- Holds a removable side panel at its distance from a machine's frame. Each of two panels hangs on four of these.
- Frame: welded mild-steel tube with flat outer faces.
- Panel: sheet 1.52 thick, its inner face 23.48 outside the tube's face. Its folded edges stop 5 short of the frame, so it bears on nothing else.
- An M4 × 8 button-head screw comes through the panel from outside, square to it.
- Load: the heavier panel weighs about 10 kg, and all of it may hang on one boss while the first screw goes in: 98 N at the outer end.
- The panels come off for service, so the thread is used again and again.
- Dry room, 20 to 25 °C.
- 1,600 a year.

This is a spacer and a nut in one: a round bar 12 in diameter and 23.48 long, which fills the gap between frame and panel exactly.

It is turned from S235 bar, because it is welded to a mild-steel tube, and it is powder-coated with the frame.

The M4 thread is 11 deep. The screw reaches 8 − 1.52 = 6.5 into it, about nine turns, and 4.5 stay free below its tip, so it clamps the panel before it can touch bottom.

A whole panel on one boss bends it by 98 × 23.5 = 2,300 N·mm at the weld. The bar's section modulus is 170 mm³, so that is 14 MPa. The diameter also leaves a broad ring round the thread for the sheet to lie on. The outer edge has a chamfer of 0.5.

The part in build123d (millimetres):

```python
"""Panel boss."""

from build123d import *

UP = (0, 0, 1)
DOWN = (0, 0, -1)
CUT = Mode.SUBTRACT
SHEET = 1.52
HALF = 325
FRAME_X = 300
BOSS_D, BOSS_L, BOSS_THREAD = 12, HALF - FRAME_X - SHEET, (4, 11)


def facing(point, way):
    """The place at point whose Z looks along way."""
    return Plane(point, z_dir=way).location


def rounds(places, d, zs, mode=Mode.ADD):
    with Locations(*[place * Pos(0, 0, sum(zs) / 2) for place in places]):
        Cylinder(d / 2, abs(zs[1] - zs[0]), mode=mode)


def rods(points, way, d, length):
    rounds([facing(point, way) for point in points], d, (0, length))


def holes(points, way, d, depth):
    rounds([facing(point, way) for point in points], d, (0, depth), CUT)


with BuildPart() as p:
    rods([(0, 0, 0)], UP, BOSS_D, BOSS_L)
    chamfer(p.edges().sort_by(Axis.Z)[-1], 0.5)
    holes([(0, 0, BOSS_L)], DOWN, *BOSS_THREAD)

result = p.part
```
